Two of these make a folding propeller that turns anticlockwise, seen from above, on a survey quadcopter. Each swings on an 8 mm bush 18 mm from the rotor's axis, between two flat washers 24 mm across and 9 mm apart. A pillar 8 mm wide, whose face is 13.4 mm from the bush's axis, must stop the swing at 90° each way. The disc may measure 585 mm at most. A pair has to hover at 26 N near 3,000 rpm and give 93 N at 6,000 rpm, where the pivot is sized for a pull of 2.5 kN. Folded, both blades point the same way from pivots 36 mm apart and must not clash. Crews break them, so they have to be cheap and alike; 400 are needed a year, plus spares.

Cheap, matching blades call for a mould, and glass-filled PA6 gives the stiffness. The blade reaches 274 mm from its pivot, which fills the disc. In plan it is widest 72 mm out, at 64 mm. The pitch falls from 19° there to 7° at the tip, and the trailing edge is kept about 0.9 mm thick or more, so that it fills.

Folded blades overlap in plan, but the pitch stacks them: 36 × tan 19° = 12 mm between surfaces that are 4.5 mm thick.

The root eye is 26 mm across and 9 mm thick. A 9 mm mass would shrink into voids, so a ring groove and four slots core it 5 mm deep from below, with 1° of draft. Beside the bore 141 mm² remain, and 2.5 kN makes 18 MPa. The root's sides flare to meet the stop pillar. The gate sits behind the eye, so the melt knits on the side of the bore that the pull leaves slack.

CAD program (CadQuery, mm):

```python
"""Blade CCW."""

import math
import cadquery as cq

PROP_D = 584
PIVOT_X = 18
ROOT_D, ROOT_T, ROOT_NECK, ROOT_FLARE = 26, 9, 12, 14  # the eye bears the blade's pull of 2.5 kN with 18 MPa beside its bore
CORE_W, CORE_TOP, CORE_DRAFT, CORE_R = 1.8, 0.5, 1, 8.5  # the root is cored from below, along the pull, so that it moulds without voids
CORE_SLOTS, CORE_END = [(12, 3.3), (7, 9.9)], 26
BLADE_BORE = 8.2
BLADE_L = PROP_D / 2 - PIVOT_X
BLADE_LAND = 0.9
BLADE_ROWS = [  # from the pivot, leading edge, trailing edge, pitch angle, thickness, edge thickness
    (ROOT_NECK, ROOT_FLARE, -ROOT_FLARE, 0, ROOT_T, ROOT_T),
    (24, 15, -20, 7, 6.6, 3.4),
    (37, 17, -30, 13, 5.4, 1.9),
    (52, 20, -40, 18, 5, 1.1),
    (72, 21, -43, 19, 4.5, BLADE_LAND),
    (96, 21, -41, 17, 4.3, BLADE_LAND),
    (126, 20, -37, 14, 3.9, BLADE_LAND),
    (160, 18, -32, 11, 3.4, BLADE_LAND),
    (194, 15, -27, 10, 2.9, BLADE_LAND),
    (224, 12, -23, 8, 2.4, BLADE_LAND),
    (248, 8, -20, 8, 2.0, BLADE_LAND),
    (264, 3, -18, 7, 1.6, BLADE_LAND),
    (BLADE_L, -4, -16, 7, 1.3, BLADE_LAND),
]


def blade_section(x, lead, trail, pitch, thick, land):
    """A nearly flat-bottomed aerofoil, thickest at a third of its chord; the leading edge lies toward +y."""
    slope, hump = math.tan(math.radians(pitch)), thick - land
    shares = [(0, 0), (0.06, 0.48), (0.16, 0.83), (0.33, 1), (0.55, 0.86), (0.78, 0.49), (1, 0)]
    chord = [(lead + s * (trail - lead), h) for s, h in shares]
    upper = [cq.Vector(x, y, y * slope + land / 2 + 0.85 * hump * h) for y, h in chord]
    lower = [cq.Vector(x, y, y * slope - land / 2 - 0.15 * hump * h) for y, h in chord]
    steps = [s for s, _ in shares]
    return cq.Wire.assembleEdges([
        cq.Edge.makeSpline(upper, parameters=steps),
        cq.Edge.makeLine(upper[-1], lower[-1]),
        cq.Edge.makeSpline(lower[::-1], parameters=[1 - s for s in steps[::-1]]),
        cq.Edge.makeLine(lower[0], upper[0]),
    ])


def root_cores():
    """A groove round the bore and four slots in the neck."""
    half, spread = CORE_W / 2, ROOT_T * math.tan(math.radians(CORE_DRAFT))
    cores = (
        cq.Workplane("XZ")
        .polyline([
            (CORE_R - half, CORE_TOP),
            (CORE_R + half, CORE_TOP),
            (CORE_R + half + spread, CORE_TOP - ROOT_T),
            (CORE_R - half - spread, CORE_TOP - ROOT_T),
        ])
        .close()
        .revolve(360, (0, 0, 0), (0, 1, 0))
    )
    for start, y in CORE_SLOTS:
        middle = (start + CORE_END) / 2
        slots = (
            cq.Workplane("XY", origin=(0, 0, CORE_TOP))
            .pushPoints([(middle, y), (middle, -y)])
            .slot2D(CORE_END - start, CORE_W)
            .extrude(-ROOT_T, taper=-CORE_DRAFT)
        )
        cores = cores.union(slots)
    return cores


def make_blade_ccw():  # gated behind the eye, so that the melt knits on the side of the bore that the pull leaves slack
    blade = cq.Workplane(obj=cq.Solid.makeLoft([blade_section(*row) for row in BLADE_ROWS]))
    root = (
        cq.Workplane("XY")
        .moveTo(0, ROOT_D / 2)
        .threePointArc((-ROOT_D / 2, 0), (0, -ROOT_D / 2))
        .lineTo(ROOT_NECK, -ROOT_FLARE)
        .lineTo(ROOT_NECK, ROOT_FLARE)
        .close()
        .moveTo(0, 0)
        .circle(BLADE_BORE / 2)
        .extrude(ROOT_T / 2, both=True)
    )
    return blade.union(root).cut(root_cores())


result = make_blade_ccw()
```
